This cover closes the gearbox of a robot servo and bolts the servo to its frame; 3,000 a year, dry, −15 to 70 °C.

From the joint with the housing (z=0) and the output axis (x=0), in millimetres:
- Housing 40×20, corners R2, centred x=10; rebate 1 deep, 0.525 inside the outline.
- M2 screws at x=-7.6 and 27.6, y=±7.6, reaching z=4.7.
- Ball bearing 6×13×3.5 at x=0, inner end z=8.1; inner ring's face to Ø8, outer's from Ø11.2; 310 N.
- Bushes Ø4.6 at x=11 (420 N) and Ø3.5 at x=20 (140 N), 2.2 long, flanges seated at z=8.1.
- Gears: Ø17.6 at x=0 to z=4.85; Ø14.9 at x=11 to z=7.65; Ø13.8 at x=20 to z=-0.15, Ø9 there to z=4.85, Ø4.7 to z=7.65.
- Horn above z=12.35.
- Frame: opening 42.5×21, its plate against z=1.1, four M4 screws at 48×10 centred x=10.

The frame takes 4.17 N m.

The bearing and both bushes must line up with the housing, so their seats and the pilot lip are milled in one piece of aluminium 6061-T6, in one set-up.

The gear room is a slot 17.9 mm wide, which leaves 0.15 mm round the largest wheel and side walls of 1.05 mm. Its roof is 2.9 mm thick, too thin for a 3.5 mm bearing, so a 15 mm crown adds 1.2 mm. The 0.6 mm rim left there has a 9.5 mm hole: it bears on the outer ring and clears the inner one.

A 7 mm rib keeps full thickness round the bushes. Round it, a pocket 2 mm deep saves weight.

The screws hold in 5.5 mm of thread, counted from the end of the 0.8 mm lip.

The torque puts 4,170 / (4 × 24.5) = 43 N on each frame screw. The ears are 2.5 mm thick. Their lower root fillets are 1 mm and clear the opening. Above, 1 mm would leave only 6 mm for screw heads; an M4 socket head is 7 mm wide, and would ride on the fillet and not seat. So the upper fillets are 0.2 mm, which leaves 7.6 mm, enough even for a screw that sits 0.25 mm off centre in its 4.5 mm hole.

The model, in CadQuery:

```python
"""Gear cover."""

import math
import cadquery as cq

CASE_L, CASE_W, CASE_R = 40, 20, 2
CASE_X = 10  # middle of the case, from the output axis
REAR_H, SHELL_H, COVER_H = 9, 23.5, 11
EDGE = 0.3  # chamfer on outer edges and lead-ins
BREAK = 0.15  # chamfer on small edges
SCREW_INSET = 2.4  # case screws, from the side and end faces
LIP_INSET, LIP_H = 0.55, 0.8  # pilot lip, which enters the housing's rebate
CASE_SCREWS = [(CASE_X + i * (CASE_L / 2 - SCREW_INSET), j * (CASE_W / 2 - SCREW_INSET)) for i in (-1, 1) for j in (-1, 1)]
# gears: module, teeth
SECOND_PINION, THIRD_WHEEL = (0.4, 9), (0.4, 36)
THIRD_PINION, OUTPUT_WHEEL = (0.5, 10), (0.5, 34)
FIRST_PINION_L = 3.3
THIRD_PINION_L = 7.4
MIDDLE_SEAT, OUTER_SEAT = 4.6, 3.5  # diameters of the bushes' seats
THRUST_H = 0.15  # collars that keep the ends of the teeth off the thrust faces
BUSH_L = 2.2
FLANGE_T = 0.2
FLOAT = 0.1  # end play at a thrust face; the first gear has half of it at each end


def centres(pinion, wheel):
    module, teeth = pinion
    return module * (teeth + wheel[1]) / 2


MIDDLE_X = centres(THIRD_PINION, OUTPUT_WHEEL)
OUTER_X = MIDDLE_X + centres(SECOND_PINION, THIRD_WHEEL)
B686_D, B686_WIDTH = 13, 3.5  # output, one in the housing and one in this cover
SEAT_PRESS = 0.008
OUTPUT_SEAT = B686_D - SEAT_PRESS
SEAT_H = 17.6
DECK_T = 2.4
EAR_SPAN, EAR_W, EAR_T, EAR_R = 55, 18.4, 2.5, 2.5
EAR_Z, EAR_FILLET, EAR_BLEND = 1.1, 1, 2.1
HEAD_FILLET = 0.2  # at the ears' upper root, where the heads of the M4 frame screws need the room
MOUNT_L, MOUNT_W, MOUNT_HOLE, MOUNT_SLOT = 48, 10, 4.5, 3.2  # standard servo mounting pattern
GEAR_ROOM_W = 17.9
CROWN_D, CROWN_H, SHAFT_HOLE = 15, 1.2, 9.5  # boss over the upper bearing; its hole clears the inner ring and the horn's hub
VAULT_H, VAULT_R, RIB_W = 2, 2.1, 7  # lightening pocket round the rib that holds the bushes
M2_D, M2_PITCH = 2, 0.4
DRILL_POINT = 140
CASE_TAP, CASE_DRILL = 6.2, 7.2  # depths in the gear cover
SHELL_Z = REAR_H
COVER_Z = SHELL_Z + SHELL_H
MOTOR_Z = SHELL_Z + SEAT_H  # the motor's front face
DECK_Z = MOTOR_Z + DECK_T
FIRST_Z = DECK_Z + FLANGE_T + FLOAT / 2
THIRD_Z = FIRST_Z + FIRST_PINION_L + FLOAT / 2 + THRUST_H
GEARS_TOP = THIRD_Z + THIRD_PINION_L
THRUST_ROOM = THRUST_H + FLOAT + FLANGE_T  # from the end of a pinion's teeth to the face that its bush sits in
CEILING_Z = GEARS_TOP + THRUST_ROOM
GEAR_ROOM_H = CEILING_Z - COVER_Z
SHAFTS = [(MIDDLE_X, MIDDLE_SEAT), (OUTER_X, OUTER_SEAT)]
EAR_OUT = (EAR_SPAN - CASE_L) / 2


def level(z, x=0):
    return cq.Workplane("XY", origin=(x, 0, z))


def rims(part, z, radius):
    """The circles of this radius that lie at this height."""
    return part.edges("%CIRCLE").filter(lambda e: abs(e.Center().z - z) < 1e-4 and abs(e.radius() - radius) < 1e-4)


def blind_thread(d, pitch, tapped, drilled):
    """A blind tapped hole with its drill's point, from z = 0 up."""
    r, drill_r = d / 2, (d - pitch) / 2
    point = drilled + drill_r / math.tan(math.radians(DRILL_POINT / 2))
    return (
        cq.Workplane("XZ")
        .polyline([(0, 0), (r, 0), (r, tapped), (drill_r, tapped), (drill_r, drilled), (0, point)])
        .close()
        .revolve(360, (0, 0), (0, 1))
    )


def case_block(z, height, inset=0):
    return (
        level(z, CASE_X)
        .box(CASE_L - 2 * inset, CASE_W - 2 * inset, height, centered=(True, True, False))
        .edges("|Z")
        .fillet(CASE_R - inset)
    )


def ear_block():
    """Both ears, blended into the case's corners."""
    return (
        level(0, CASE_X)
        .box(EAR_SPAN, EAR_W, COVER_H, centered=(True, True, False))
        .edges("|Z")
        .fillet(EAR_R)
        .union(case_block(0, COVER_H))
        .edges("|Z")
        .filter(lambda e: CASE_L / 2 - CASE_R + FLOAT < abs(e.Center().x - CASE_X) < CASE_L / 2 - 1e-4)
        .fillet(EAR_BLEND)
    )


def mount_holes():
    return (
        level(0, CASE_X)
        .rarray(MOUNT_L, MOUNT_W, 2, 2)
        .circle(MOUNT_HOLE / 2)
        .extrude(COVER_H)
        .union(level(0, CASE_X).rarray(MOUNT_L + EAR_OUT, MOUNT_W, 2, 2).rect(EAR_OUT, MOUNT_SLOT).extrude(COVER_H))
    )


def vault():
    """The pocket between the gear room's wall, the rib and the crown, with corners of the cutter's radius."""
    wall, rib, crown = GEAR_ROOM_W / 2, RIB_W / 2, CROWN_D / 2
    # the cutter's centre in the corners at the wall and at the rib
    wall_y, rib_y = wall - VAULT_R, rib + VAULT_R
    wall_x, rib_x = (math.sqrt((crown + VAULT_R) ** 2 - y**2) for y in (wall_y, rib_y))
    k = crown / (crown + VAULT_R)
    return (
        level(GEAR_ROOM_H)
        .moveTo(wall_x, wall)
        .lineTo(OUTER_X, wall)
        .tangentArcPoint((OUTER_X, -wall), relative=False)
        .lineTo(wall_x, -wall)
        .tangentArcPoint((k * wall_x, -k * wall_y), relative=False)
        .tangentArcPoint((k * rib_x, -k * rib_y), relative=False)
        .tangentArcPoint((rib_x, -rib), relative=False)
        .lineTo(OUTER_X, -rib)
        .tangentArcPoint((OUTER_X, rib), relative=False)
        .lineTo(rib_x, rib)
        .tangentArcPoint((k * rib_x, k * rib_y), relative=False)
        .tangentArcPoint((k * wall_x, k * wall_y), relative=False)
        .tangentArcPoint((wall_x, wall), relative=False)
        .close()
        .extrude(VAULT_H)
    )


# case and ears
cover = case_block(0, COVER_H).faces(">Z").edges().chamfer(EDGE)
cover = cover.union(case_block(EAR_Z, EAR_T, -2 * EAR_OUT))
for z, radius in ((EAR_Z, EAR_FILLET), (EAR_Z + EAR_T, HEAD_FILLET)):
    root = cq.selectors.BoxSelector(
        (CASE_X - CASE_L / 2 - FLOAT, -CASE_W / 2 - FLOAT, z - FLOAT),
        (CASE_X + CASE_L / 2 + FLOAT, CASE_W / 2 + FLOAT, z + FLOAT),
        boundingbox=True,
    )
    cover = cover.edges(root).fillet(radius)
cover = cover.intersect(ear_block())
cover = cover.cut(mount_holes())

# crown and pilot lip
cover = cover.union(level(COVER_H).circle(CROWN_D / 2).extrude(CROWN_H))
cover = cover.union(case_block(-LIP_H, LIP_H, LIP_INSET).faces("<Z").edges().chamfer(BREAK))

# gear room
cover = cover.cut(level(-LIP_H, OUTER_X / 2).slot2D(OUTER_X + GEAR_ROOM_W, GEAR_ROOM_W).extrude(LIP_H + GEAR_ROOM_H))
cover = cover.cut(vault())

# bearing and bush seats
cover = cover.cut(level(GEAR_ROOM_H).circle(OUTPUT_SEAT / 2).extrude(B686_WIDTH))
cover = cover.cut(level(GEAR_ROOM_H).circle(SHAFT_HOLE / 2).extrude(COVER_H))
cover = rims(cover, GEAR_ROOM_H, OUTPUT_SEAT / 2).chamfer(EDGE)
for x, seat in SHAFTS:
    cover = cover.cut(level(GEAR_ROOM_H, x).circle(seat / 2).extrude(BUSH_L + FLOAT))
    cover = rims(cover, GEAR_ROOM_H, seat / 2).chamfer(BREAK)

# case screws
screw_hole = blind_thread(M2_D, M2_PITCH, CASE_TAP, CASE_DRILL)
for x, y in CASE_SCREWS:
    cover = cover.cut(screw_hole.translate((x, y, -LIP_H)))

result = cover
```
